A technician slackens one security screw on an outdoor lock with a small hand tool that lives on the key ring. The screw has a T25 six-lobe socket 2 mm deep with a 1.8 mm pin in its middle, and the tool must pass on 1.5 N m from a thumb that presses with 50 N. The ring is a double turn of 0.7 mm wire, and one tool goes with each lock, 50,000 a year.

50 N makes 1.5 N m on a lever of 30 mm, and half a thumb's width adds 10 mm, so the long arm is 40 mm. The tool is an L bent from one 4.4 mm rod, the size of the T25 profile over its lobes, so the tip needs only six flutes milled into it.

The flutes run 5 mm up the 19 mm short arm, well past the socket's depth. A 2 mm hole, 2.5 mm deep, clears the pin.

The tip is the weak section: 3.15 mm across the flutes' roots with a 2 mm hole. There 1.5 N m makes about 290 MPa in shear, which would twist soft C45. The tool is therefore hardened to 48 HRC after bending and milling, then nickel plated and baked.

The bend has a 5 mm radius on the rod's axis and 2.8 mm on its inside, which is tight for the rod: the outside stretches by 2.2 / 5 = 44%. Soft-annealed C45 necks by some 40% of its area before it breaks, a local stretch of 1 / 0.6 - 1 = 67%, so the rod is bought soft-annealed and bent cold, as L-keys are. The other end is flattened to 8.6 x 1.8 mm and pierced with a 3 mm hole for the ring.

The model, in FreeCAD:

```python
"""Wrench. The eye's end is the origin; the long arm runs along -x, the short arm along +y."""

from math import cos, radians, sin, tan
import FreeCAD as App
import Part
from FreeCAD import Vector

POINT = tan(radians(31))  # height of a 118 degree point per mm of radius
ROD, LONG_ARM, SHORT_ARM, ELBOW_R, EYE_L, EYE_D = 4.4, 40, 19, 5, 6, 3
FLUTE_D, FLUTE_CIRCLE, FLUTE_L, PILOT_D, PILOT_L = 2.5, 5.65, 5, 2, 2.5  # six-lobe T25 for a socket with a pin

tip = Vector(-LONG_ARM, SHORT_ARM, 0)
rod_start = -EYE_L - 1.2 * ROD

y, z = 1.96 * ROD / 2, 0.4 * ROD / 2
eye = Part.makeBox(EYE_L, 2 * y, 2 * z, Vector(-EYE_L, -y, -z))
neck_flat = Part.makePolygon([
    Vector(-EYE_L, -y, -z),
    Vector(-EYE_L, y, -z),
    Vector(-EYE_L, y, z),
    Vector(-EYE_L, -y, z),
    Vector(-EYE_L, -y, -z),
])
# turned so that the circle faces +x and starts on the +y side
neck_round = Part.Wire(Part.makeCircle(ROD / 2))
neck_round.Placement = App.Placement(Vector(rod_start, 0, 0), App.Rotation(Vector(1, 1, 1), 120))
neck = Part.makeLoft([neck_flat, neck_round], True)

elbow_start = Vector(-LONG_ARM + ELBOW_R, 0, 0)
long_arm = Part.makeCylinder(ROD / 2, rod_start - elbow_start.x, elbow_start, Vector(1, 0, 0))
section = Part.Face(Part.Wire(Part.makeCircle(ROD / 2, elbow_start, Vector(-1, 0, 0))))
elbow = section.revolve(elbow_start + Vector(0, ELBOW_R, 0), Vector(0, 0, -1), 90)
short_arm = Part.makeCylinder(ROD / 2, SHORT_ARM - ELBOW_R, tip, Vector(0, -1, 0))

eye_hole = Part.makeCylinder(EYE_D / 2, 2 * ROD, Vector(-EYE_L / 2, 0, -ROD))
flutes = [
    Part.makeCylinder(
        FLUTE_D / 2,
        FLUTE_L,
        tip + Vector(cos(radians(a)), 0, sin(radians(a))) * (FLUTE_CIRCLE / 2),
        Vector(0, -1, 0),
    )
    for a in range(0, 360, 60)
]
pilot_profile = Part.makePolygon([
    tip,
    tip + Vector(PILOT_D / 2, 0, 0),
    tip + Vector(PILOT_D / 2, -PILOT_L, 0),
    tip + Vector(0, -PILOT_L - PILOT_D / 2 * POINT, 0),
    tip,
])
pilot = Part.Face(pilot_profile).revolve(tip, Vector(0, 1, 0), 360)

wrench = neck.multiFuse([eye, long_arm, elbow, short_arm])
for tool in [eye_hole, *flutes, pilot]:
    wrench = wrench.cut(tool)

result = wrench
Part.show(result)
```
